A spray tip has to be held under a nozzle, sealed, and turned the right way, yet come off by hand in a field. Depths are from the nozzle barrel's lower end. The barrel is 20 mm across, chamfered to 17.4 mm over its last 1.5 mm, and has two opposite round lugs, 4 mm thick, 5 mm above its end and reaching 12.2 mm from the axis. The tip has a 15 mm flange, 2.5 mm thick, and below it an 11 mm body, 16.5 mm long, with flats 8 mm apart, parallel to its flat spray fan. A rubber ring, 18 x 10 x 3 mm, seals flange to barrel at 4 bar. When fastened, the fan must stand at right angles to the line through the lugs. Crop chemicals, grit and gloves are part of the job. Demand is 12,000 a year.

The lugs allow a bayonet, which always stops at the same angle, as a thread would not. The cap goes up over them by two grooves and turns by 60 degrees. Windows in its wall guide the lugs up a ramp, over a 0.3 mm detent and into their seats. The tip's flats sit in a slot of 11.8 x 8.15 mm, placed so that the fan is square to the lugs at the stop.

The flange's seat is 5 mm below the barrel's end. This leaves 2.5 mm for the 3 mm rubber ring, a squeeze of a sixth, which also loads the detent. At 4 bar the water pushes with up to 0.4 x 254 = 102 N, carried by the two lugs.

Acetal slides well and resists water. The part is moulded complete, with a slide for each window. Eight ribs, 31 mm across at the top, serve gloved hands, and a skirt surrounds most of the tip.

The part in CadQuery (millimetres):

```python
"""Nozzle cap. A bayonet cap: its slot keys the tip, and its stop sets the fan square to the line through the lugs.
The barrel's lower end is at z = -100, and z runs up."""

import math
import cadquery as cq

DRAFT = math.tan(math.radians(1.2))  # moulded walls
BORE_DRAFT = math.tan(math.radians(0.55))  # cored sockets
BARREL_D = 20
NOZZLE_END = -100
TIP_SEAL = 2.5
BAYONET_D, BAYONET_R, BAYONET_Z, BAYONET_TURN, BAYONET_DETENT = 4, 12.2, -95, 60, 0.3  # two lugs that the cap turns on to
TIP_FLANGE, TIP_FLANGE_T, TIP_D, TIP_FLATS = 15, 2.5, 11, 8  # the usual flanged spray tip, its flats along its fan
TIP_CAP_D, TIP_CAP_TOP, TIP_CAP_WEB, TIP_CAP_END = 31, -89, -107.5, -119


def outline(points):
    """A sketch through corner points; a third value rounds that corner."""
    corners = [p[:2] for p in points]
    sketch = cq.Sketch().polygon(corners + corners[:1])
    for p in points:
        if len(p) > 2:
            sketch = sketch.vertices(cq.selectors.NearestToPointSelector((p[0], p[1], 0))).fillet(p[2]).reset()
    return sketch


def turned(profile):
    """Revolves (diameter, height) points about the z axis."""
    sketch = outline([(p[0] / 2, *p[1:]) for p in profile])
    return cq.Workplane("XZ").placeSketch(sketch).revolve(360, (0, 0, 0), (0, 1, 0))


def blended(sections, x=0):
    """A ruled loft through (z, w, h, r) rectangles with round corners, which gives a feature its draft."""
    sketches = [
        cq.Sketch().rect(w, h).vertices().fillet(r).reset().moved(cq.Location(cq.Vector(x, 0, z)))
        for z, w, h, r in sections
    ]
    return cq.Workplane("XY").placeSketch(*sketches).loft(ruled=True)


def pad(w, h, r, start, end, taper):
    """A pocket of w x h at start; each side grows by taper toward end."""
    more = taper * abs(end - start)
    return blended([(start, w, h, r), (end, w + 2 * more, h + 2 * more, r + more)])


def spun(body, angle):
    """The body, turned about the z axis."""
    return body.rotate((0, 0, 0), (0, 0, 1), angle)


def bayonet_window():
    """A lug's way through the cap's wall: a ramp, a detent and the seat at its end."""
    half, top = math.radians(BAYONET_TURN / 2), BAYONET_Z + BAYONET_D / 2
    stop = BAYONET_R * math.sin(half) + BAYONET_D / 2 * math.cos(half)
    seat, sill = BARREL_D / 2 * math.sin(half), top - BAYONET_D - 2 * BAYONET_DETENT
    corners = [(-stop, sill), (stop, sill), (stop, top), (seat - 0.4, top), (seat - 1, top - BAYONET_DETENT), (-3, top + 0.8), (-stop, top + 0.8)]
    inner = cq.Wire.makePolygon([cq.Vector(x, 6, z) for x, z in corners], close=True)
    outer = inner.offset2D(BARREL_D * math.tan(math.radians(0.6)), "intersection")[0]
    outer = outer.moved(cq.Location(cq.Vector(0, BARREL_D, 0)))
    return cq.Workplane(obj=cq.Solid.makeLoft([inner, outer], True))


def cap_bore(cap):
    """Seats for barrel, gasket and tip, the tip's slot, and the grooves by which the lugs enter."""
    seat, gasket = NOZZLE_END - TIP_SEAL - TIP_FLANGE_T, NOZZLE_END - TIP_SEAL - 0.4
    seats = turned([(0, TIP_CAP_TOP), (BARREL_D + 0.5, TIP_CAP_TOP), (BARREL_D + 0.2, NOZZLE_END), (18.5, NOZZLE_END), (18.4, gasket),
                    (TIP_FLANGE + 0.4, gasket), (TIP_FLANGE + 0.3, seat), (0, seat)])
    slot = pad(TIP_D + 0.8, TIP_FLATS + 0.15, 2, TIP_CAP_WEB, seat, BORE_DRAFT)
    grooves = pad(BAYONET_D + 0.6, 2 * BAYONET_R + 0.5, 0.3, BAYONET_Z, TIP_CAP_TOP, DRAFT)
    return cap.cut(seats).cut(spun(slot, -BAYONET_TURN / 2)).cut(spun(grooves, BAYONET_TURN / 2))


cap = turned([(0, TIP_CAP_TOP), (TIP_CAP_D - 2, TIP_CAP_TOP), (26.5, -104, 10), (20, -110), (18, TIP_CAP_END, 1.5), (14, TIP_CAP_END), (13.6, TIP_CAP_WEB), (0, TIP_CAP_WEB)])
rib = blended([(z, 2 * r - 20, w, 0.8) for z, r, w in ((TIP_CAP_TOP, TIP_CAP_D / 2, 3.4), (-99, 15, 3), (-108, 11.6, 2.4))], x=10)
for k in range(8):
    cap = cap.union(spun(rib, 45 * k))
cap = cap_bore(cap)
window = bayonet_window()
cap = cap.cut(window).cut(spun(window, 180))

result = cap
```
